This housing holds a wheel motor's stator and joins it to a reducer, through a steel leg. Stations run along the axis from the leg's motor-side face, away from the wheel.

- Leg: 20 mm thick, 80 mm bore; the reducer's pilot fills the far 5 mm. Eight M6 screws on a 134 mm circle, from 22.5°, clamp housing, leg and reducer.
- Seal 16 × 30 × 7 at −11; bearing 17 × 35 × 10 at −3.
- Stator: 85 mm outside, from 14 to 37, bonded in. Windings, 80 mm across, reach from 8.5 to 45.
- End shield: 85 mm spigot, 3 mm long, seated at 54. Three M4 at radius 49 (90°, 205°, 335°) and four at radius 51 (from 45°).
- Three leads, already on the stator, leave at 270° through a 6 mm plate with an M20 gland at 41.5 and two M4 screws 38 mm apart.
- Torque 2.4 N m, 6.4 at peak; the stator's heat must get out.
- 120 a year.

Aluminium 6061-T6 carries the stator's heat outward and turns easily from bar. Rotor and stator must share one axis, so the stator bore, bearing seat and seal seat are cut in one chucking.

A nose of 79.97 mm enters the leg by 13 mm, clear of the reducer's pilot. Behind it an 8 mm flange, 150 mm across, takes the eight screws. The body is 112 mm, which leaves a wall of 13.5 mm round the stator for the M4 threads.

The stator stops on a 1.5 mm ledge. Beyond it the bore narrows to 82 mm and clears the winding by 1 mm.

The leads come with the stator, so they cannot be threaded through a closed hole. A 21 mm notch, open to the housing's end, lets them slide in. A flat milled 50 mm from the axis seats the gland plate that shuts it.

The model, in OpenSCAD:

```openscad
// Motor housing.
//
// z runs along the axis from the wheel's middle, away from the wheel: the leg's motor-side face, station 0 of the brief, lies at z = 60.
// The top, where the leads leave at 270 degrees, is toward -y.

$fn = 96;
eps = 0.01;

M4_PITCH = 0.7;  // ISO 261, coarse
M6_FREE = 6.6;   // ISO 273 clearance hole
RUN_OUT = 3;     // pitches of core hole under a blind thread
SIDES = [1, -1]; // left, right

MOTOR_BEARING = [17, 35, 10];
MOTOR_SEAT = MOTOR_BEARING[1] + 0.02; // H7: only the inner rings are pressed, and the bearings have C3 clearance
REDUCER_FLANGE = 150;
REDUCER_PILOT = 80;
REDUCER_SCREWS = bolt_circle(134, 8, 22.5);
LEG_AT = 40;
LEG_T = 20;
FLANGE_AT = LEG_AT + LEG_T;
FLANGE_T = 8;
HOUSING_D = 112;
HOUSING_NOSE = 47;
HOUSING_END = 114;
SEAL = [16, 30, 7]; // the seal's lip faces the reducer
SEAL_AT = 49;
MOTOR_BEARING_AT = 57;
STATOR_D = 85;
STATOR_AT = 74;
SHIELD_SCREWS = [for (a = [90, 205, 335]) polar(49, a)];
COVER_SCREWS = bolt_circle(102, 4, 45);
GLAND_RADIUS = 56;
GLAND_STATION = 101.5;
GLAND_FLAT = 31;
GLAND_THREAD = 20;
LEAD_NOTCH = GLAND_THREAD + 1;
GLAND_PLATE_T = 6;
GLAND_PLATE_SCREWS = [for (s = SIDES) s * 19];
GLAND_SEAT = GLAND_RADIUS - GLAND_PLATE_T;
INNER_SHOULDER = MOTOR_BEARING_AT + MOTOR_BEARING[2];

// (diameter, z) or (diameter, z, chamfer)
MOTOR_HOUSING = [
    [24, HOUSING_NOSE],
    [REDUCER_PILOT - 0.03, HOUSING_NOSE, 1],
    [REDUCER_PILOT - 0.03, FLANGE_AT],
    [REDUCER_FLANGE, FLANGE_AT, 0.5],
    [REDUCER_FLANGE, FLANGE_AT + FLANGE_T, 0.5],
    [HOUSING_D, FLANGE_AT + FLANGE_T],
    [HOUSING_D, HOUSING_END, 0.5],
    [STATOR_D + 0.05, HOUSING_END, 0.8],
    [STATOR_D + 0.05, STATOR_AT],
    [STATOR_D - 3, STATOR_AT],
    [STATOR_D - 3, INNER_SHOULDER],
    [MOTOR_SEAT, INNER_SHOULDER, 0.5],
    [MOTOR_SEAT, MOTOR_BEARING_AT],
    [SEAL[1], MOTOR_BEARING_AT, 0.5],
    [SEAL[1], SEAL_AT],
    [24, SEAL_AT]
];

function polar(radius, angle) = radius * [cos(angle), sin(angle)];

function bolt_circle(diameter, count, start = 0) =
    [for (k = [0 : count - 1]) polar(diameter / 2, start + k * 360 / count)];

function toward(p, q, distance) = p + distance * (q - p) / norm(q - p);

// The points (radius, z) of a turned profile.
function chamfered(profile) =
    let (n = len(profile), points = [for (p = profile) [p[0] / 2, p[1]]])
    [for (k = [0 : n - 1])
        each (len(profile[k]) > 2
            ? [for (q = [points[(k + n - 1) % n], points[(k + 1) % n]]) toward(points[k], q, profile[k][2])]
            : [points[k]])];

// A profile revolved about z.
module turn(profile) {
    rotate_extrude($fn = 360)
        polygon(chamfered(profile));
}

// A blind tapped hole along +z. Threads are drawn at their major diameter.
module blind_tap(d, pitch, depth) {
    translate([0, 0, -eps]) {
        cylinder(d = d, h = depth + eps);
        cylinder(d = d - pitch, h = depth + RUN_OUT * pitch + eps);
    }
}

// A flat milled across the top of a round case, for the plate under a gland.
module gland_flat() {
    translate([-HOUSING_D / 2, -GLAND_SEAT - 10, GLAND_STATION - GLAND_FLAT / 2])
        cube([HOUSING_D, 10, GLAND_FLAT]);
}

module lead_notch() {
    rotate([90, 0, 0])
        linear_extrude(GLAND_SEAT + eps)
            hull()
                for (z = [GLAND_STATION, 2 * HOUSING_END - GLAND_STATION])
                    translate([0, z]) circle(d = LEAD_NOTCH);
}

module housing_holes() {
    for (p = REDUCER_SCREWS)
        translate([p[0], p[1], FLANGE_AT - eps])
            cylinder(d = M6_FREE, h = FLANGE_T + 2 * eps);

    for (p = concat(SHIELD_SCREWS, COVER_SCREWS))
        translate([p[0], p[1], HOUSING_END])
            rotate([180, 0, 0]) blind_tap(4, M4_PITCH, 12);

    for (x = GLAND_PLATE_SCREWS)
        translate([x, -GLAND_SEAT, GLAND_STATION])
            rotate([-90, 0, 0]) blind_tap(4, M4_PITCH, 7.5);
}

difference() {
    turn(MOTOR_HOUSING);
    gland_flat();
    lead_notch();
    housing_holes();
}
```
